This tube holds 2 ml of stiff paste that blue light cures, in a hand syringe. Measure forwards from its rear end.

A two-part nut shuts sideways on the rear: hexagon socket 8.9 mm across flats to 1.2 mm, room of 10.3 mm diameter to 2.9 mm, lip of 8.9 mm bore to 4.9 mm. A grip slid on from the front must sit tight with its 10.42 mm ring, at 4.9 to 6.4 mm. It passes over a 43 mm label, 0.2 mm thick at the lap.

The piston enters from the rear. Its 7.2 mm lip needs 0.1 mm of squeeze and runs from 5.9 to 55.8 mm, with a cone 1.3 mm long ahead of it. A 6.85 mm screw of 1 mm pitch follows the piston into the tube and pushes it. The soft cap's seat is 6.66 mm at 57 mm, narrows 1° a side, has a 0.08 mm groove at 58.6 mm and ends at 61.2 mm.

A blocked outlet gives 70 bar and 300 N forwards. Yearly: 1,000,000.

The tube must seal a piston over 50 mm, pass 300 N to the nut and keep light out. I mould it in black acetal. With a 7.1 mm bore and 9.8 mm outside, 70 bar gives 22 MPa of hoop stress, well under a yield of about 65.

The bore has no draft, so the squeeze on the lip stays the same. At the rear, an 8.8 mm hexagon stops rotation and a 10.3 mm flange overlaps the nut's lip by 21 mm². The 8.8 mm neck makes the mould part along the axis. Flats 10.2 mm apart keep the seam and gate off the fits.

The collar is 10.5 mm, 0.08 mm tight in the grip's ring, and the labelled tube passes that ring freely. In front, the nose is 6.7 mm, 0.04 mm tight in the cap, with a ramped ring to hold it. The outlet narrows to 4.8 mm, which leaves the nose a wall of nearly 0.9 mm.

The part in CadQuery (millimetres):

```python
"""Barrel."""

import cadquery as cq
from math import cos, radians, tan

DRAFT, LEAD_IN, CORNER_R, PLAY = 1, 0.2, 0.25, 0.1
SLOPE = tan(radians(DRAFT))
NUT_L = 5
BARREL_D, BARREL_L, SHOULDER_R = 9.8, 57, 1.2
HEX_AF, HEX_L, THRUST_D, NECK_AT, NECK_D, NECK_R = 8.8, 1.3, 10.3, 2.9, 8.8, 0.15
COLLAR_D, COLLAR_AT, COLLAR_END, SEAM_FLATS = 10.5, 5, 7, 10.2  # flats keep the seam and the gate off the fits
BORE, BORE_L, BORE_CHAMFER = 7.1, 56, 0.3  # 2 ml, 0.04 ml a turn
CONE_L, OUTLET_D = 0.6, 4.8  # the outlet narrows under the slim cap
NOSE_D, NOSE_L = 6.7, 4.2  # the cap's seat, short so that little paste stays in it
RING_AT, RING_H, RING_RAMP = 1.6, 0.08, 0.9  # a ring on the nose holds the cap, and its ramps let go
SEAT_D = 12
LEDGE_L = 1.5
BARREL_AT = NUT_L + PLAY
OUTLET_AT = BARREL_AT + BARREL_L + NOSE_L


def corner(x, z):
    return cq.selectors.NearestToPointSelector((x, z, 0))


def nose_outline(d, shoulder):
    """The side of the nose with its ring, from near the shoulder to the outlet."""
    rows = [(RING_AT - RING_RAMP, 0), (RING_AT, RING_H), (RING_AT + RING_RAMP, 0), (NOSE_L, 0)]
    return [(d / 2 - z * SLOPE + rise, shoulder + z) for z, rise in rows]


flange, neck, collar, tube = THRUST_D / 2, NECK_D / 2, COLLAR_D / 2, BARREL_D / 2
outline = [
    (BORE / 2, HEX_L), (flange, HEX_L), (flange, NECK_AT), (neck, NECK_AT), (neck, COLLAR_AT), (collar, COLLAR_AT),
    (collar, COLLAR_AT + LEDGE_L), (tube, COLLAR_END), (tube, BARREL_L), (NOSE_D / 2, BARREL_L),
    *nose_outline(NOSE_D, BARREL_L), (OUTLET_D / 2, BARREL_L + NOSE_L),
    (OUTLET_D / 2 + NOSE_L * SLOPE, BORE_L + CONE_L), (BORE / 2, BORE_L),
]
wall = (
    cq.Sketch()
    .polygon([*outline, outline[0]])
    .vertices(corner(tube, BARREL_L)).fillet(SHOULDER_R).reset()
    .vertices(corner(NOSE_D / 2, BARREL_L)).fillet(CORNER_R).reset()
    .vertices(corner(flange, NECK_AT) + corner(neck, NECK_AT) + corner(neck, COLLAR_AT)).fillet(NECK_R).reset()
    .vertices(corner(NOSE_D / 2, BARREL_L + NOSE_L)).chamfer(LEAD_IN).reset()
)
barrel = cq.Workplane("XZ").placeSketch(wall).revolve(360, (0, 0, 0), (0, 1, 0))
barrel = barrel.intersect(cq.Workplane("XY").box(SEAM_FLATS, SEAT_D, OUTLET_AT, centered=(True, True, False)))

# The hexagon turns itself into line as the nut shuts on it
hexagon = cq.Workplane("XY").polygon(6, HEX_AF / cos(radians(30))).circle(BORE / 2).extrude(HEX_L)
barrel = barrel.union(hexagon).faces("<Z").edges("%CIRCLE").chamfer(BORE_CHAMFER)

result = barrel
```
